A fork carriage runs in its mast on three rollers a side. Design the upright plate that joins them to the carriage's front bars; 240 a year. Measure back from the bars' rear faces and up from the lower bar's bottom edge.

- Bars: heights 0 to 120 and 388 to 508. Attachment hooks need the room behind their outermost 16 mm.
- Roller stubs: 180 back, at heights 70, 295 and 520, each located by an 18 mm pilot and welded to the plate's outer face, 240 from the truck's middle. Mast rails pass 5 mm outside that face.
- Chain anchor bar: 145 to 235 back, heights 100 to 140, welded to the inner face.
- Cross plate for a side-shift cylinder: 35 to 60 back, heights 490 to 635, also welded on.
- At full lift a mast beam comes down to height 635; its front edge is 80 back.

The end rollers carry 33 kN each, in opposite directions.

The load tips the carriage forward, and this plate carries the moment from the bars to the rollers: 33 kN x 0.45 m = 15 kN m. A flat plate on edge suits that. In 25 mm S355, 250 mm deep, it would see about 60 MPa at a roller's pilot hole even if one section took all of it. It is laser-cut, and the three 18 mm holes are drilled in a jig, because they set the rollers in line.

The front edge touches the bars only from 22 to 486 mm up. Sloped corners leave the hooks their 16 mm and 6 mm more.

The body ends at 580 mm, 55 mm under the mast beam at full lift. The cross plate has to stand higher than that, so a horn 40 mm wide rises to 640 mm at the front. It passes 12 mm ahead of the beam, and leaves 7 to 8 mm either side of the cross plate for its welds.

The rear edge lies 250 mm back, behind the stubs and the anchor bar.

The part in FreeCAD (millimetres):

```python
"""Carriage side. x runs forward and y up: the bars' rear faces lie on x = 320, and the lower bar's bottom edge on y = 1000."""

import FreeCAD as App
import Part
from FreeCAD import Vector

PLATE = 25
INNER_X = 140
STUB_PILOT = 18
CARRIAGE_X = 320
CARRIAGE_Z = 1000
CARRIAGE_H = 508
CARRIAGE_LIP = (22, 16)
CARRIAGE_TOP = CARRIAGE_Z + CARRIAGE_H
CARRIAGE_ROLLER_ZS = (1070, 1295, 1520)
YOKE_X = 260
CARRIAGE_SIDE_TOP = CARRIAGE_ROLLER_ZS[2] + 60  # when the lift cylinders bottom, the top rollers are 35 under the top beam, and the sides 55
SHIFT_Z = 1600


def slab(points, w0, w1):
    """Extrudes corners (u, v) or (u, v, radius) from w0 to w1."""
    wire = Part.makePolygon([Vector(p[0], p[1], w0) for p in points + points[:1]])
    solid = Part.Face(wire).extrude(Vector(0, 0, w1 - w0))
    for p in points:
        if len(p) > 2:
            middle = Vector(p[0], p[1], (w0 + w1) / 2)
            edges = [e for e in solid.Edges if e.CenterOfMass.distanceToPoint(middle) < 0.01]
            solid = solid.makeFillet(p[2], edges)
    return solid


low, high = CARRIAGE_ROLLER_ZS[0] - 90, SHIFT_Z + 40
lip = CARRIAGE_LIP[1] + 6
part = slab([
    (70, low, 40),
    (260, low),
    (CARRIAGE_X, CARRIAGE_Z + lip),
    (CARRIAGE_X, CARRIAGE_TOP - lip),
    (YOKE_X + 32, CARRIAGE_TOP + 10),
    (YOKE_X + 32, high),
    (YOKE_X - 8, high),
    (YOKE_X - 8, CARRIAGE_SIDE_TOP, 15),
    (70, CARRIAGE_SIDE_TOP, 40),
], 0, PLATE)
for z in CARRIAGE_ROLLER_ZS:
    part = part.cut(Part.makeCylinder(STUB_PILOT / 2, PLATE, Vector(INNER_X, z, 0)))

result = part
Part.show(result)
```
